Two gears in a robot's lift each drive a shaft and also push up a rod at its front end, so 600 are needed a year. From the shaft's axis and the gear's inner face, the neighbours are an 18-tooth pinion of module 2 at 72 mm centres with a 20 mm face, a 20 mm shaft that ends at 19.5 mm, with a 6 x 6 x 14 mm key and a circlip groove at 16.6 mm, and a lifting rod held at 30 mm radius by an M10 shoulder screw whose 12 mm shoulder enters by 4 mm. The gear must lift 60 mm in half a turn at three times the pinion's torque; it carries 111 N m at its teeth, 2.3 kN at the rod and 60 N m through the key, and a 6 mm pin at 30 mm radius, opposite the rod, must hold it in phase during assembly.

Making the gear itself the crank saves a separate arm and its key. The ratio gives 54 teeth and a pitch diameter of 108 mm, so the rod's pin at 30 mm sits well inside the rim. The blank is 42CrMo4, 20 mm thick, turned, broached and hobbed, then hardened and tempered. Bore and pin socket are ground last, after the heat has moved them.

The screw's shoulder enters a 12 mm counterbore 5 mm deep, so it stops 1 mm short of the floor and the screw clamps properly. The M10 thread runs through the remaining 15 mm.

The shaft ends inside the gear, so its circlip needs a recess: 30 mm across and 3.5 mm deep. Below it 16.5 mm is left, enough for the whole key. The key presses with 60 N m/10 mm over 14 x 2.5 mm, about 171 MPa. A 6.1 mm hole opposite the rod's pin takes the assembly pin.

The part in FreeCAD (millimetres):

```python
"""Crank gear."""

import math
import FreeCAD as App
import Part
from FreeCAD import Vector

BORE = 20
MODULE, BACKLASH = 2, 0.08
CRANK_GEAR = 54
THROW = 30
CRANK_T = 20
EYE_BORE = 12
PIN_SOCKET = 5
TIMING_R, TIMING_D = 30, 6.1  # for assembly, 6 mm pins through both gears and the bulkhead hold the cranks in phase
KEY = 6
KEY_TOP = 12.8
CLIP_WELL = (30, 3.5)
BOTH = (-1, 1)
DOWN = Vector(0, 0, -1)


def bores(shape, points, diameter, depth):
    for point in points:
        shape = shape.cut(Part.makeCylinder(diameter / 2, depth, point, DOWN))
    return shape


def tangent_arc(start, tangent, end):
    """An arc that leaves start along the unit vector tangent."""
    chord = end - start
    way = tangent + chord / chord.Length
    middle = start + way * (chord.Length / way.dot(way))
    return Part.Arc(start, middle, end).toShape()


def gear_outline(teeth):
    """Involute teeth of 20 degrees, with one on the x axis."""
    pitch = MODULE * teeth / 2
    base, tip, root = pitch * math.cos(math.radians(20)), pitch + MODULE, pitch - 1.25 * MODULE

    def involute(r):
        a = math.acos(min(base / r, 1))
        return math.tan(a) - a

    def half(r):
        return (math.pi * MODULE / 2 - BACKLASH) / (2 * pitch) + involute(pitch) - involute(r)

    def polar(r, a):
        return Vector(r * math.cos(a), r * math.sin(a), 0)

    start, step, edges = max(base, root + 0.3 * MODULE), 2 * math.pi / teeth, []
    foot, radii = half(start) + 0.22 * MODULE / root, (start, (2 * start + 3 * tip) / 5 - 0.3 * MODULE, tip)
    for a in (k * step for k in range(teeth)):
        for s in BOTH:
            edges.append(Part.Arc(*[polar(r, a + s * half(r)) for r in radii]).toShape())
            flank = a + s * half(start)
            edges.append(tangent_arc(polar(start, flank), polar(-1, flank), polar(root, a + s * foot)))
        edges.append(Part.Arc(*[polar(tip, a + s * half(tip)) for s in (-1, 0, 1)]).toShape())
        edges.append(Part.Arc(*[polar(root, a + b) for b in (foot, step / 2, step - foot)]).toShape())
    return Part.Face(Part.Wire(Part.sortEdges(edges)[0]))


def keyway(shape, width, top, length):
    return shape.cut(Part.makeBox(top, width, length, Vector(0, -width / 2, 0)))


def pin_sockets(shape, points, thickness):
    """For the shoulder screws: an M10 through, and a counterbore with a lead-in in the top face."""
    places = [Vector(x, y, thickness) for x, y in points]
    shape = bores(shape, places, 10, thickness)
    shape = bores(shape, places, EYE_BORE, PIN_SOCKET)
    for place in places:
        shape = shape.cut(Part.makeCone(EYE_BORE / 2 + 0.5, EYE_BORE / 2, 0.5, place, DOWN))
    return shape


CRANK_PIN = [(-THROW, 0)]


def crank_holes(shape):
    shape = bores(shape, [Vector(0, 0, CRANK_T)], BORE, CRANK_T)
    shape = shape.cut(Part.makeCone(BORE / 2 + 0.5, BORE / 2, 0.5))
    shape = keyway(shape, KEY, KEY_TOP, CRANK_T)
    return pin_sockets(shape, CRANK_PIN, CRANK_T)


part = gear_outline(CRANK_GEAR).extrude(Vector(0, 0, CRANK_T))
part = crank_holes(part)
part = bores(part, [Vector(0, 0, CRANK_T)], *CLIP_WELL)
part = bores(part, [Vector(TIMING_R, 0, CRANK_T)], TIMING_D, CRANK_T)

result = part
Part.show(result)
```
